Ten hoods a year are to keep fingers and cables out of a toothed belt drive inside a mobility robot's base. The belt runs over a flat plate 9.5 mm thick. From the large pulley's axis, the small pulley lies 124 mm along x and moves 2 mm either way for tensioning. The belt is 66 mm across on the large pulley, and the small pulley's flanges are 36 mm. Both pulleys stand between 2.5 and 20.5 mm above the plate. A brake of 104 mm diameter covers the large pulley, its underside 22.5 mm above the plate, with a screw head hanging 4 mm lower at x = 45. Another cover guards the large pulley up to x = 3.6. The hood carries no load.

The brake blocks the way from above, so the hood slides in along x from the small pulley's end. That makes it a horseshoe, open toward the large pulley and starting at x = 4, just short of the other cover.

It is printed in nylon with 2 mm walls. Inside, the end radius is 22 mm, which leaves 2 mm round the small pulley's flange at the end of its travel. The roof's underside is 21.5 mm up, 1 mm above the pulley. Within 54 mm of the large pulley's axis there is no roof: the brake covers the drive there, and its screw head needs the opening. The walls under it stop 1 mm below the brake.

The roof's edge is an arc because the brake is round. A straight edge at x = 55 would leave a gap that grows from 3 mm in the middle to 11 mm at the walls, right over the belt, where fingertips and cables could get in. The arc leaves 2 mm all along the brake, too narrow for either, and the hood still slides in. On the robot's left side, the 5 mm cable from the hold-up unit to the safety board passes the roof's corner beside the brake. It must be laid 2 mm higher above the plate than it is drawn, or the corner presses 1.3 mm into it.

Two bosses outside the belt, at x = 64, have 2.3 mm holes 14 mm deep. Tapping screws enter them from behind the plate, where a driver can reach.

CAD program (CadQuery, mm):

```python
"""Belt hood."""

import math
import cadquery as cq

BELT_SPAN, BRAKE_D = 124, 104
HOOD_R, HOOD_HEIGHT, HOOD_SPLIT, HOOD_SCREWS = (39, 24), 23.5, 4, [(64, -35), (64, 35), (-41, -15), (-41, 15)]


def polar(r, angle, about=(0, 0)):
    return about[0] + r * math.cos(math.radians(angle)), about[1] + r * math.sin(math.radians(angle))


def link(r0, r1, span):
    """The outline of two circles and their tangents."""
    turn = math.degrees(math.acos((r0 - r1) / span))
    a, b, c, d = polar(r0, turn), polar(r1, turn, (span, 0)), polar(r1, -turn, (span, 0)), polar(r0, -turn)
    return (
        cq.Workplane("XY")
        .moveTo(*a)
        .threePointArc((-r0, 0), d)
        .lineTo(*c)
        .threePointArc((span + r1, 0), b)
        .close()
    )


x0 = HOOD_SPLIT
x1 = 200

part = link(*HOOD_R, BELT_SPAN).extrude(HOOD_HEIGHT)
for spot in HOOD_SCREWS:
    part = part.union(cq.Workplane("XY").center(*spot).circle(10 / 2).extrude(HOOD_HEIGHT))
part = part.cut(link(HOOD_R[0] - 2, HOOD_R[1] - 2, BELT_SPAN).extrude(HOOD_HEIGHT - 2))

# room for the brake and its screw head; the roof's edge follows the brake 2 mm away
part = part.cut(cq.Workplane("XY", origin=(0, 0, HOOD_HEIGHT - 2)).circle((BRAKE_D + 4) / 2).extrude(2))

part = part.intersect(
    cq.Workplane("XY", origin=(x0, 0, 0)).box(x1 - x0, 90, HOOD_HEIGHT, centered=(False, True, False))
)
part = part.cut(
    cq.Workplane("XY")
    .pushPoints([spot for spot in HOOD_SCREWS if x0 < spot[0] < x1])
    .circle(2.3 / 2)
    .extrude(14)
)

result = part
```
